At a robot's turning joint, a rubber band rotates with the output and seals against the end of a painted aluminium housing. Rubber on paint would drag and wear, so we want a running face between them.

Take the housing's end face as zero. The housing is 150 mm outside and has a 142 mm bore with a 0.5 mm chamfer. The band covers radius 73.5 to 75 mm, and its free edge would stand 0.75 mm from the housing. Just inside the band, a metal clamp turns 1.3 mm from the housing; it must not touch your part. Inside the bore, a sensor begins at a depth of 7 mm.

The joint turns at up to 120°/s, either way, dry, and is sealed to IP54. There is no room for screws. We use 8,000 a year.

The band's edge slides at 2.09 rad/s × 75 mm = 0.16 m/s without grease. PTFE suits that: low friction, no lubricant and little stick-slip against rubber.

The running flange is 1 mm thick. It compresses the band's edge by 0.25 mm for sealing, and leaves 0.3 mm to the turning clamp. Its outside is 149.8 mm, just inside the housing's.

A thin spigot reaches 3 mm into the bore, well short of the sensor. It is 0.04 mm oversize on the radius, so it presses in, and a 0.5 mm chamfer starts it. PTFE creeps and the press will relax, but the band keeps pushing the ring home.

The ring is turned from PTFE tube, which wastes little material on so thin a section.

The model, in CadQuery:

```python
"""Large slide ring."""

import cadquery as cq

LEAD_IN = 0.5
SLIDE_T = 1
r = 75  # housing
gear_r = 71

spigot = gear_r + 0.04  # pressed into the gear bore, and kept there by the band

slide_ring_section = [
    (gear_r - 1.2, -SLIDE_T),
    (r - 0.1, -SLIDE_T),
    (r - 0.1, 0),
    (spigot, 0),
    (spigot, 3 - LEAD_IN),
    (spigot - LEAD_IN, 3),
    (gear_r - 1.2, 3),
]

result = (
    cq.Workplane("XZ")
    .polyline(slide_ring_section)
    .close()
    .revolve(360, (0, 0, 0), (0, 1, 0))
)
```
